- Covers the screws of a robot's elbow reducer, and keeps spatter out of the pocket round them.
- Datum: the joint's axis and the elbow's flat end face, which is a rim from 192 to 218 mm in diameter.
- Four M5 threads in that rim on a 203 mm circle, at 15°, 105°, 195° and 285°.
- Inside the rim, the reducer's screw heads end 6 mm below the face, and its 158 mm case 1 mm below.
- Through the middle turns the reducer's 130 mm output.
- The arm's flat hub, 152 mm across, turns 14 mm in front of the face. Neither it nor the output may be touched.
- No load beyond its own screws. It shows from outside.
- 300 a year.

The gap in front is 14 mm, so a 12 mm ring leaves 2 mm to the turning hub. The bore is 132 mm, 1 mm clear of the output all round. That is small enough to stop most spatter, and it needs a true edge, so I turn the ring. The outside is 216 mm, just within the elbow's rim.

Aluminium 6061 turns quickly and adds little weight at the elbow. Outside a 94 mm radius the rim is milled down to 6 mm, except at four lugs about 14 mm wide that keep the full height. Each lug has a 5.5 mm hole with a 9.5 mm counterbore, 6 mm deep, so the M5 heads lie inside the ring. The underside is flat, because everything fixed inside the rim ends at least 1 mm below it.

The model, in OpenSCAD:

```openscad
// Elbow ring.

$fn = 360;
eps = 0.01;

elbow_ring_inner = 66;
elbow_ring_outer = 108;
elbow_ring_height = 12;
chamfer = 0.5;

// the rim is stepped down between the four screws' lugs
lug_first = 15;
lug_half = 4;
lug_r = 94;
lug_step = 6;
lug_corner = 7.5;

spots_d = 203;
screw_d = 5.5;
sink_d = 9.5;

function polar(r, angle) = [r * cos(angle), r * sin(angle)];

module sector(inner, outer, start, end) {
    polygon([
        for (a = [start:end]) polar(inner, a),
        for (a = [end:-1:start]) polar(outer, a)
    ]);
}

// A turned profile with a lead-in chamfer on each outside corner.
module broken(inner, outer, height, size = 0.5) {
    hull() {
        translate([inner, size])
            square([outer - inner, height - 2 * size]);
        translate([inner + size, 0])
            square([outer - inner - 2 * size, height]);
    }
}

module ring_step() {
    translate([0, 0, lug_step])
        linear_extrude(elbow_ring_height)
            offset(r = lug_corner) offset(delta = -lug_corner)
                sector(lug_r, lug_r + 3 * lug_corner, lug_half, 90 - lug_half);
}

module screw_hole() {
    translate([0, 0, -eps])
        cylinder(d = screw_d, h = lug_step + 2 * eps);
    translate([0, 0, lug_step])
        cylinder(d = sink_d, h = elbow_ring_height - lug_step + eps);
}

difference() {
    rotate_extrude()
        broken(elbow_ring_inner, elbow_ring_outer, elbow_ring_height, chamfer);

    for (turn = [lug_first:90:359])
        rotate([0, 0, turn]) {
            ring_step();
            translate([spots_d / 2, 0, 0])
                screw_hole();
        }
}
```
